Half of a drone camera's housing has to carry the camera on its tilt axis (the datum; the lens looks along +x, y points left), from level to 90° down, 50,000 a year. The side plates stand at y ±12.7 and are 1.1 mm thick, with a 5.12 mm bearing hole on the right and a 3.02 mm one on the left; a gear with a 3.94 mm bore and flats 2.94 mm apart is pressed on between y 9.9 and 12.3, and on the right a spring 6.4 mm wide inside, of 3.2 N mm, rests a leg 3.35 mm below the axis, pointing back. The sensor board, 16.4 x 11.2 mm with its back at x -4, is held by two 1.4 mm screws from behind at (y, z) = (6.5, -3.2) and (-6.5, 3.2), which go on into the front half; the cable leaves along the axis to the right, and the whole housing is 19.2 mm wide and 14 mm high.

Both trunnions must be in line, so both belong to this half. The split is therefore at x 3, just ahead of the right trunnion's 2.9 mm shoulder radius, and the front half carries no bearing. It is an ABS moulding with walls of about 1 mm, widest at the axis so that it draws both ways.

The right trunnion is 5 mm across, large enough for a 1.6 mm groove that leads the cable out along the axis, where tilting only twists it. A 5.8 mm shoulder behind it centres the spring and stops 0.2 mm short of the side plate.

On the left a 4 mm stub with flats 3 mm apart grips the gear with 0.06 mm of press. It ends in a 2.9 mm axle. A small ledge below the axis takes the spring's leg. Two bosses inside reach forward to x -4 as seats for the sensor board, and the screw heads sink into wells from behind.

CAD program (build123d, mm):

```python
"""Camera back."""

import math
from functools import cache
from build123d import *

DRAFT = math.tan(math.radians(0.75))
WALL = 1.2
WEB = 1.1
THIN = 1.0
PLAY = 0.2
SMALL = (1.4, 1.1, 1.6, 3.2, 2.7, 1.16)
FRAME_Y = 12.7
FRAME_T = 1.1
CAMERA = (14, 19.2, 14)
CAMERA_R = 3.5
CAMERA_SPLIT = 3
SENSOR_X = (-4, -3.2)
CAMERA_SCREWS = [(6.5, -3.2), (-6.5, 3.2)]
TRUNNION_D = 5
AXLE_D = 2.9
DRIVE_D = 4
DRIVE_FLATS = 3
COIL_R, COIL_WIRE, COIL_PITCH, COIL_TURNS, COIL_LEG, COIL_Y = 3.35, 0.3, 0.65, 3.75, 5, -12.35  # open coils fill the gap between frame and camera
COIL_REST = 0.9  # how far the ledge reaches past the middle of the spring's leg


def ring(corners, z, inset=0.0):
    """A closed outline at height z through corners (x, y, radius), moved inward by inset."""
    points = [Vector(c[0], c[1], z) for c in corners]
    hand = math.copysign(1, sum(a.cross(b).Z for a, b in zip(points, points[1:] + points[:1])))
    spans = []
    for k, corner in enumerate(corners):
        a, b = (points[k] - points[k - 1]).normalized(), (points[(k + 1) % len(points)] - points[k]).normalized()
        turn = math.atan2(a.cross(b).Z, a.dot(b))
        left = Vector(-a.Y - b.Y, a.X + b.X).normalized()
        at = points[k] + left * (hand * inset / math.cos(turn / 2))
        if len(corner) < 3 or not corner[2]:
            spans.append((at, None, at))
            continue
        radius = max(corner[2] - inset * hand * math.copysign(1, turn), 0.2)
        run = radius * math.tan(abs(turn) / 2)
        spans.append((at - a * run, at + left * math.copysign(radius / math.cos(turn / 2) - radius, turn), at + b * run))
    edges = []
    for (start, middle, end), after in zip(spans, spans[1:] + spans[:1]):
        if middle is not None:
            edges.append(Edge.make_three_point_arc(start, middle, end))
        edges.append(Edge.make_line(end, after[0]))
    return Wire(edges)


def stack(*levels):
    """A solid with straight flanks through levels (corners, z, inset)."""
    return Solid.make_loft([ring(*level) for level in levels], ruled=True)


def prism(corners, root, tip, inset=0.0, draft=DRAFT):
    """An outline drawn from height root to height tip, narrowing by the draft."""
    return stack((corners, root, inset), (corners, tip, inset + draft * abs(tip - root)))


def oblong(x0, x1, y0, y1, radius=0):
    return [(x0, y0, radius), (x1, y0, radius), (x1, y1, radius), (x0, y1, radius)]


def slab(x0, x1, y0, y1, root, tip, radius=0, draft=DRAFT):
    return prism(oblong(x0, x1, y0, y1, radius), root, tip, draft=draft)


def post(x, y, d, root, tip, draft=DRAFT):
    """A round boss or core pin of diameter d at its root."""
    foot, high = Plane((x, y, root), z_dir=(0, 0, tip - root)), abs(tip - root)
    return Solid.make_cone(d / 2, d / 2 - draft * high, high, foot) if draft else Solid.make_cylinder(d / 2, high, foot)


def rod(x, z, d, root, tip, draft=DRAFT):
    """A round boss or core pin along y."""
    return post(x, z, d, -root, -tip, draft).rotate(Axis.X, 90)


def camera_skin(depth=0.0):
    """The camera's body, drawn along z and then laid along x; widest at its trunnions."""
    long, wide, high = CAMERA
    outline, half = oblong(-high / 2, high / 2, -wide / 2, wide / 2, 2.2), long / 2
    bevel = CAMERA_R * 0.6
    return stack((outline, depth - half, bevel + depth * 0.4), (outline, bevel - half + depth * 0.4, depth + 0.08), (outline, 0, depth), (outline, half - bevel - depth * 0.4, depth + 0.08),
                 (outline, half - depth, bevel + depth * 0.4)).rotate(Axis.Y, 90)


def camera_room():
    long, wide, high = CAMERA
    outline, half, bevel = oblong(-high / 2, high / 2, -wide / 2, wide / 2, 2.2), long / 2, CAMERA_R * 0.6
    return stack((outline, THIN - half, bevel + 0.4), (outline, bevel - half + 0.4, THIN + 0.15), (outline, CAMERA_SPLIT, THIN), (outline, half - bevel - 0.4, THIN + 0.08),
                 (outline, half - WALL, bevel + 0.4)).rotate(Axis.Y, 90)


def stud(y, z, d, root, tip, draft=DRAFT):
    """A round boss or core pin along x."""
    return post(-z, y, d, root, tip, draft).rotate(Axis.Y, 90)


def cable_groove():
    return slab(-0.8, 0.8, -FRAME_Y - 3, -CAMERA[1] / 2 + 1.5, -0.8, 9, draft=-DRAFT).rotate(Axis.Y, 90)


def camera_wells():
    return [stud(y, z, SMALL[4] + 0.1, SENSOR_X[0] - THIN, -CAMERA[0] / 2 - 1, -DRAFT) for y, z in CAMERA_SCREWS]


@cache
def make_camera_back():
    """About its tilt axis, the lens toward +x."""
    half, side = CAMERA[0] / 2, CAMERA[1] / 2 - 0.5
    with BuildPart() as back:
        add(camera_skin())
        split(bisect_by=Plane.YZ.offset(CAMERA_SPLIT), keep=Keep.BOTTOM)
        add(camera_room(), mode=Mode.SUBTRACT)
        add([stud(y, z, SMALL[3] + 1, -half, SENSOR_X[0]) & camera_skin(THIN / 2) for y, z in CAMERA_SCREWS])
        add([rod(0, 0, TRUNNION_D + 0.8, -side, PLAY - FRAME_Y, 0), rod(0, 0, TRUNNION_D, -side, -FRAME_Y - FRAME_T, 0), rod(0, 0, AXLE_D, side, FRAME_Y + FRAME_T, 0)])
        with BuildSketch(Plane.XZ.offset(-side)):
            Circle(DRIVE_D / 2)
            Rectangle(DRIVE_FLATS, DRIVE_D, mode=Mode.INTERSECT)
        extrude(amount=side - FRAME_Y + PLAY)
        ledge = COIL_R + COIL_WIRE / 2
        add(slab(ledge, ledge + WEB, COIL_Y + COIL_PITCH * COIL_TURNS - COIL_REST, -side, 0, -COIL_LEG + 0.2, draft=DRAFT * 0.7).rotate(Axis.Y, 90))  # for the spring's leg
        add(cable_groove(), mode=Mode.SUBTRACT)
        add(camera_wells(), mode=Mode.SUBTRACT)
        add([stud(y, z, SMALL[2], -half, 0, 0) for y, z in CAMERA_SCREWS], mode=Mode.SUBTRACT)
    return back.part


result = make_camera_back()
```
